Each end of a floor-cleaning machine rests on one driven wheel and one of these idlers, which runs on wet plastic and rubber flooring at 200 mm/s and carries up to about 50 N; four are needed a year. It turns on a fixed stainless sleeve 8 mm across and 12 mm long, clamped between the machine's end wall and a washer, with its axis 25 mm above the floor. The driven wheel beside it is 72 mm across, with its axis 63 mm away and 10.4 mm higher.

The axle's height sets the diameter at 50 mm, which leaves almost 3 mm to the driven wheel.

A ball bearing would rust on a wet floor, so the roller runs straight on its sleeve. Acetal slides well on stainless steel without grease and hardly swells in water. The pressure is 50 N / (8 x 11.6 mm) = 0.54 MPa and the sliding speed 200 x 8 / 50 = 32 mm/s. Their product, 0.017 MPa m/s, is light duty for dry acetal.

The width is 11.6 mm on a 12 mm sleeve, so the clamped washer leaves 0.4 mm of end play. The bore is 8.2 mm to stay free when damp. The roller's 25 mm radius carries it over seams that lie across its path, and one-millimetre chamfers keep the rim's side edges from scoring the floor. Bore and tread are turned in one chucking, so the roller runs true.

The part in CadQuery (millimetres):

```python
"""Roller."""

import cadquery as cq

ROLLER_D = 50
ROLLER_W = 11.6
AXLE = (8, 12)  # diameter and length of the sleeve that the roller turns on

ROLLER_BORE = AXLE[0] + 0.2

result = (
    cq.Workplane("XY")
    .circle(ROLLER_D / 2)
    .extrude(ROLLER_W)
    .faces("<Z or >Z")
    .edges()
    .chamfer(1)
    .cut(cq.Workplane("XY").circle(ROLLER_BORE / 2).extrude(ROLLER_W))
)
```
